- Purpose: ties the back of a sliding shelf's fixed rail to a rack's rear post, for posts at different depths.
- Datum: x = 0 on the rail's outer face, positive outward; y = 0 on the post's rear face, positive rearward; z = 0 at mid-unit.
- Post: M5 to M6 screws at x = 13.55, z = ±15.875; panel edge at x = 22.3, height 43.6.
- Rail: two M4 studs, 76.2 mm apart, at z = 0. The rear stud lies anywhere from y = −13 to −176.
- Each stud's nut has a 6.5 mm round shoulder and a head 12 mm across flats and 3.2 mm thick, outside the bracket.
- Room beside the rail: x up to 6 mm, z = ±19.
- Loads at the post, at the longest reach: about 45 N vertical (shelf shut) and 80 N sideways (fully out).
- Left and right sides both need one; 6,000 a year.

The bracket must slide for fitting, then stand a side load at its longest reach. Nut heads of 3.2 mm in 6 mm of room leave 2.8 mm for the sheet, so I take 2.5 mm.

With the rear stud 176 mm from the post, and both ends held flat, the bending moment is 80 × 176/2 = 7.0 N·m. The 30 mm strip, less its slot, has a modulus of 24 mm³: about 295 MPa, and more if an end gives. In 2 mm sheet it would be about 460 MPa, above the yield of S355. I therefore use 2.5 mm S355.

One 7 mm slot, with end centres 13 and 252 mm from the post's face, guides both nut shoulders and covers the whole range. The strip is 265 mm long.

One bend makes the flange, with 8 × 6.6 mm slots for the rack screws. The shape is symmetrical about mid-height, so turning it over serves the other side. At this volume a piercing and blanking die pays. The finish is black zinc.

The model, in CadQuery:

```python
"""Rear bracket. The origin lies on the rail's outer face and the post's rear face, at mid-unit."""

import cadquery as cq

PANEL_W, PANEL_H = 482.6, 43.6
RACK_HOLE_X = 465.1 / 2
RACK_HOLE_Z = 31.75 / 2  # from the middle of a unit
T, BEND_R = 2.5, 2  # sheet and inside radius; the S355 is the cold-forming S355MC
CORNER_R = 5
LAP = 0.5  # the section of a bend runs so far into the flats beside it
OUTER_X = 219
EAR_SLOT, EAR_LAND, EAR_R = (8, 6.6), 2.5, 1.25  # for 10-32, M5, 12-24 and M6 rack screws; the ear widens a land past its bend
BRACKET_Z, BRACKET_L, BRACKET_SLOT = 15, 265, (13, 252)  # half the height; lengths from the rear post's face
BRACKET_SLOT_W = 7


def ear(root, neck):
    """A rack ear (EIA-310, 1U) whose bend ends at root; x runs outward from the rail's outer face."""
    half = [
        (root, neck),
        (root + EAR_LAND, neck),
        (root + EAR_LAND, PANEL_H / 2),
        (PANEL_W / 2 - OUTER_X, PANEL_H / 2),
    ]
    plate = (
        cq.Workplane("XZ")
        .polyline(half + [(x, -z) for x, z in reversed(half)])
        .close()
        .extrude(-T)
    )
    plate = (
        plate.edges("|Y")
        .filter(lambda e: e.Center().x > root + EAR_LAND / 2 and abs(abs(e.Center().z) - neck) < 0.01)
        .fillet(EAR_R)
    )
    plate = plate.faces(">Z or <Z").edges("|Y").fillet(CORNER_R)
    slots = (
        cq.Workplane("XZ", origin=(RACK_HOLE_X - OUTER_X, 0, 0))
        .rarray(1, 2 * RACK_HOLE_Z, 1, 2)
        .slot2D(*EAR_SLOT)
        .extrude(-T)
    )
    return plate.cut(slots)


bracket = (
    cq.Workplane("XY")
    .moveTo(T + BEND_R + LAP, T)
    .lineTo(T + BEND_R, T)
    .tangentArcPoint((0, -BEND_R), relative=False)
    .lineTo(0, -BRACKET_L)
    .lineTo(T, -BRACKET_L)
    .lineTo(T, -BEND_R)
    .tangentArcPoint((T + BEND_R, 0), relative=False)
    .lineTo(T + BEND_R + LAP, 0)
    .close()
    .extrude(BRACKET_Z, both=True)
    .faces("<Y")
    .edges("|X")
    .fillet(CORNER_R)
    .union(ear(T + BEND_R, BRACKET_Z))
)

slot = (
    cq.Workplane("YZ")
    .center(-sum(BRACKET_SLOT) / 2, 0)
    .slot2D(BRACKET_SLOT[1] - BRACKET_SLOT[0] + BRACKET_SLOT_W, BRACKET_SLOT_W)
    .extrude(T)
)

result = bracket.cut(slot)
```
